Warm air leaves a resin printer's chamber through five obround openings in its rear wall: four of 56 x 18 mm and one of 52 x 16. I want one screen that fits all five from behind. It has to keep splashes of resin, and fingers, away from what lies behind the wall.

Together the openings pass 6 l/s of air at about 60 °C. The blower has 150 Pa for the whole round, so the screens may use only a small share. An upright brush holder stands 31 mm to one side of each large opening's middle, against the same face of the wall.

Five go into each machine, 1500 a year.

One flat screen for two sizes of opening must lap the larger and still pass the brush holder. At 61 x 26 mm it laps the large openings by 2.5 mm at the ends and 4 above and below, which gives a rim to bond. The holder is then 0.5 mm away, so it can't be longer.

I laser-cut it from 0.76 mm 5052 sheet, tumble off the burrs and anodise it black.

The holes are 3.5 mm, too small for a finger, in staggered rows at 4.5 pitch with 1 mm of metal between them. There are 54, or 54 x 9.6 = 520 mm², of which the openings' edges hide a little. Five pass 6 l/s at about 2.5 m/s, which costs roughly 0.5 x 1.06 x (2.5 / 0.6)² = 9 Pa of the blower's 150.

The part in build123d (millimetres):

```python
"""Vent screen. Keeps splashes of resin, and fingers, from what lies behind the wall."""

from math import radians, sin
from build123d import *

BACK = (0, 1, 0)
HIGH_VENT = (56, 18)
MESH, MESH_T, MESH_HOLE, MESH_PITCH = (61, 26), 0.76, 3.5, 4.5


def front(y):
    """The sketch plane at y, with the axes x and z."""
    return Plane.XZ.offset(-y)


(length, width), rise = HIGH_VENT, MESH_PITCH * sin(radians(60))
with BuildPart() as screen:
    with BuildSketch(front(0)):
        SlotOverall(*MESH)
        rows = int(width / 2 / rise)
        for row in range(-rows, rows + 1):
            with Locations((0, row * rise)):
                with GridLocations(MESH_PITCH, 0, int(length / MESH_PITCH) - abs(row), 1):
                    Circle(MESH_HOLE / 2, mode=Mode.SUBTRACT)
    extrude(amount=MESH_T, dir=BACK)

result = screen.part
```
